One shaft carries a servo motor's rotor and resolver and is also its output, at up to 6,000 rpm and 4.4 N m. Depths run rearward from the flange face. The output end is 11 k6 from -23 to 0, with a DIN 6885 A keyway for a 4 x 4 x 18 key and an M4 end thread 10 deep. A pressed-on sleeve of 12 bore fills 0 to 9; bearings follow at 9 to 17 (12 bore) and 91 to 99 (10 bore). The rotor core and its two end discs, 15 bore, fill 24 to 80.4, and the core drives the shaft by a tongue 2.9 wide that reaches in to radius 6.3. A spacer of 10.1 bore fills 99 to 103, and a resolver rotor of 9.52 bore sits at 103 to 119, clamped against it by a washer and an M8 x 1 nut; a cover closes the space at 127. The load is 200 N sideways at -11.5 and 60 N inward. Yearly number: 5,000.

Bending is greatest at the front bearing: 200 x 24.5 / 170 = 29 MPa in the 12 journal. Peak torque under the keyway, counting only a circle of 8.5, gives 36 MPa. C45 carries both easily. It is turned from bar, milled, and ground between centres for the bearing seats.

A collar of 17 is the thickest place, and the steps fall from it both ways. Bearing and sleeve go on from the front. Discs, core, rear bearing, spacer and resolver go on from the rear, each passing the smaller seats behind its own.

The core seat is 14.97, which leaves room for adhesive. A groove 3 wide takes the tongue, on the same side as the output keyway. The neck of 12 behind it gives the rear bearing a shoulder 1 high.

The resolver seat is a plain 9.5 without a key, so its rotor can be turned before the nut is tightened. The shaft ends at 125.5, 1.5 short of the cover.

CAD program (OpenSCAD, mm):

```openscad
// Shaft.

$fn = 96;

STACK_AT = 27;
CORE_SEAT = 15;
CORE_PLAY = 0.03;
SLOT_W = 3;
SLOT_FLOOR = 6.1;
DISC_T = 3;
SHAFT_D = 11;
SHAFT_OUT = 23;
KEY_W = 4;
KEY_L = 18;
KEY_DEEP = 2.5;
KEY_END = 2;
END_THREAD = 4;
END_PITCH = 0.7;
END_THREAD_L = 10;
END_CENTRE = 5.4;
TAIL_CENTRE = 3;
COLLAR_D = 17;
SEAT_END = 81.5;
NECK_D = 12;
TAIL_THREAD = 8;
SHAFT_END = 125.5;
SHAFT_EDGE = 0.4;
RING_GRIP = 0.005;
RELIEF_W = 2;
RELIEF_D = 6.6;
JOURNAL_AT = 0.5;
FRONT_BEARING = [12, 28, 8, 17.1];
FRONT_BEARING_AT = 9;
REAR_BEARING = [10, 26, 8, 15.1];
REAR_BEARING_AT = 91;
RESOLVER_AT = 103;
RESOLVER_L = 16;
RESOLVER_SEAT = 9.5;

KEY_AT = KEY_END + KEY_L / 2 - SHAFT_OUT;
SLOT_FROM = STACK_AT - 1;
eps = 0.01;

function lean(length, angle) = length * tan(angle);

function drilled_depth(pitch, depth) = depth + 1.6 * pitch;

// A blind thread, with the drilled hole beneath it.
module tapped_hole(thread, pitch, depth) {
    drilled = drilled_depth(pitch, depth);
    translate([0, 0, -depth])
        cylinder(h = depth + eps, d = thread);
    translate([0, 0, -drilled])
        cylinder(h = drilled + eps, d = thread - pitch);
}

// Radius and depth along the shaft, from the output end.
function shaft_outline() =
    let (
        edge = SHAFT_EDGE,
        front = (FRONT_BEARING[0] + RING_GRIP) / 2,
        rear = (REAR_BEARING[0] + RING_GRIP) / 2,
        out = SHAFT_D / 2,
        core = (CORE_SEAT - CORE_PLAY) / 2,
        sensor = RESOLVER_SEAT / 2,
        shoulder = FRONT_BEARING_AT + FRONT_BEARING[2],
        collar_end = STACK_AT - DISC_T,
        step = RESOLVER_AT - 1,
        relief = RESOLVER_AT + RESOLVER_L - 1
    )
    [
        [out - edge, -SHAFT_OUT], [out, edge - SHAFT_OUT], [out, JOURNAL_AT],
        [front - edge + 0.1, JOURNAL_AT], [front, JOURNAL_AT + 1], [front, shoulder],
        [COLLAR_D / 2 - 1, shoulder], [COLLAR_D / 2, shoulder + 1],
        [COLLAR_D / 2, collar_end], [core, collar_end],
        [core, SEAT_END - 1], [core - edge, SEAT_END],
        [NECK_D / 2, SEAT_END], [NECK_D / 2, REAR_BEARING_AT],
        [rear, REAR_BEARING_AT], [rear, step - 1], [sensor, step],
        [sensor, relief - edge], [sensor - edge, relief],
        [RELIEF_D / 2, relief], [RELIEF_D / 2, relief + RELIEF_W],
        [TAIL_THREAD / 2, relief + RELIEF_W],
        [TAIL_THREAD / 2, SHAFT_END - 0.7], [TAIL_THREAD / 2 - 0.7, SHAFT_END]
    ];

// A round-ended slot along the shaft, between two end centres, cut from floor to top in y.
module slot(from, to, width, floor, top) {
    translate([0, top, 0])
        rotate([90, 0, 0])
            linear_extrude(top - floor)
                hull()
                    for (at = [from, to])
                        translate([0, at])
                            circle(d = width);
}

module shaft() {
    difference() {
        // Both ends have a 60 degree centre, for grinding
        rotate_extrude()
            polygon(concat(
                [[0, lean(END_CENTRE / 2, 60) - SHAFT_OUT], [END_CENTRE / 2, -SHAFT_OUT]],
                shaft_outline(),
                [[TAIL_CENTRE / 2, SHAFT_END], [0, SHAFT_END - lean(TAIL_CENTRE / 2, 60)]]
            ));

        slot(KEY_AT - (KEY_L - KEY_W) / 2, KEY_AT + (KEY_L - KEY_W) / 2, KEY_W,
             SHAFT_D / 2 - KEY_DEEP, SHAFT_D / 2 + eps);

        // The long groove takes the tongues of the rotor laminations
        slot(SLOT_FROM, SEAT_END + SLOT_W, SLOT_W, SLOT_FLOOR, CORE_SEAT / 2 + eps);

        translate([0, 0, -SHAFT_OUT])
            rotate([180, 0, 0])
                tapped_hole(END_THREAD, END_PITCH, END_THREAD_L);
    }
}

shaft();
```
